The loading ramp of a small ball launcher folds up by hand, a few times a day. It needs a pin to turn on.

Measured from the middle of the machine, outward on each side:

- A fixed bracket has a 2.05 mm hole in each of two walls, whose outer faces are at 12.3 mm.
- A ramp rail follows, with a 2.1 mm eye from 12.5 to 14.3 mm. It must turn freely.
- A soft push-on collar, 6 mm long and with a 1.6 mm bore, starts at 14.6 mm. It needs a plain surface to grip, and some pin must stand out beyond it for the fingers.

When someone leans on the ramp, each rail pulls on the pin with up to 39 N. The pin must not bend or rust, and pupils push it in by hand. 3,000 are needed a year.

The holes call for a plain 2 mm pin: 0.05 mm of play in the bracket and 0.1 mm in the rails.

Each rail's pull acts about 1.1 mm outside the bracket's wall. The bending stress is 39 × 1.1 / 0.785 = 55 MPa, far below what hard-drawn stainless spring wire bears. Such wire comes at this diameter with a smooth surface and doesn't rust, so it only has to be straightened, cut and chamfered at both ends, with no turning to diameter and no plating.

The length is 50 mm. The collars end 20.6 mm from the middle, which leaves 4.4 mm at each end to hold while one is pushed on or pulled off.

Both ends have a 0.3 mm chamfer. It leads the pin through four holes in line and opens the collars without cutting them. There is no groove, head or thread, as the collars grip anywhere.

CAD program (FreeCAD, mm):

```python
"""Axle."""

import FreeCAD as App
import Part
from FreeCAD import Vector

LEAD_IN = 0.3
SHAFT_D = 2
AXLE_L = 50

axle = Part.makeCylinder(SHAFT_D / 2, AXLE_L, Vector(0, 0, -AXLE_L / 2))
rims = [e for e in axle.Edges if isinstance(e.Curve, Part.Circle)]
axle = axle.makeChamfer(LEAD_IN, rims)

result = axle
Part.show(result)
```
